Background: a pneumatic slide table returns at up to 500 mm/s, and its front leg must land softly and quietly on a fixed steel stud. This part is the soft contact.

Requirements, measured from the mouth of the stud's pocket:
- The pocket is 3.4 mm in diameter and 2.3 mm deep. From 1.3 mm deep to the floor it widens to 4.0 mm.
- The flat table leg must first touch 1.3 mm ahead of the mouth.
- It takes about 20 N per landing; a stiffer bumper elsewhere takes the rest of the knock.
- It is pushed in by hand, without glue, and stays in when the leg leaves it.
- Light grease and indoor air.
- Quantity: 10,000 a year.

A soft landing and a push-in fit both call for an elastic material, so the tip is injection moulded in TPU.

A dome 1.3 high on a 3.2 base meets the leg. It touches at a point first and stiffens as it flattens, so the force builds up gradually.

The stem is 2.3 long and stands on the pocket's floor. All 3.6 mm of the part can therefore give, and the barb carries none of the landing. At 3.2 in a 3.4 pocket, the stem has 0.1 a side to bulge.

The barb is 3.9 across, so it is squeezed by 0.25 a side on its way through the mouth. Its flat shoulder lies 1.4 behind the dome's base, just past the pocket's edge at 1.3, and holds the tip in. Behind a 0.3 land it tapers to the stem's own diameter, which leads it in. The mould parts at that shoulder.

The part in FreeCAD (millimetres):

```python
"""Stop tip."""

import math

import FreeCAD as App
import Part
from FreeCAD import Vector

TIP_D, TIP_H = 3.2, 1.3
TIP_STEM_L = 2.3  # the tip stands on its pocket's floor, so that its whole length gives
TIP_BARB_D, TIP_BARB_AT, TIP_BARB_LAND = 3.9, 1.4, 0.3

dome = ((TIP_D / 2) ** 2 + TIP_H**2) / (2 * TIP_H)
rim = -math.degrees(math.asin((dome - TIP_H) / dome))  # latitude of the dome's flat side, at z = 0
tip = Part.makeSphere(dome, Vector(0, 0, dome - TIP_H), Vector(0, 0, 1), -90, rim, 360)

# the stem and its barb
barb_top = TIP_BARB_AT + TIP_BARB_LAND
stem = Part.makeCylinder(TIP_D / 2, TIP_BARB_AT)
land = Part.makeCylinder(TIP_BARB_D / 2, TIP_BARB_LAND, Vector(0, 0, TIP_BARB_AT))
barb = Part.makeCone(TIP_BARB_D / 2, TIP_D / 2, TIP_STEM_L - barb_top, Vector(0, 0, barb_top))
tip = tip.multiFuse([stem, land, barb]).removeSplitter()

result = tip
Part.show(result)
```
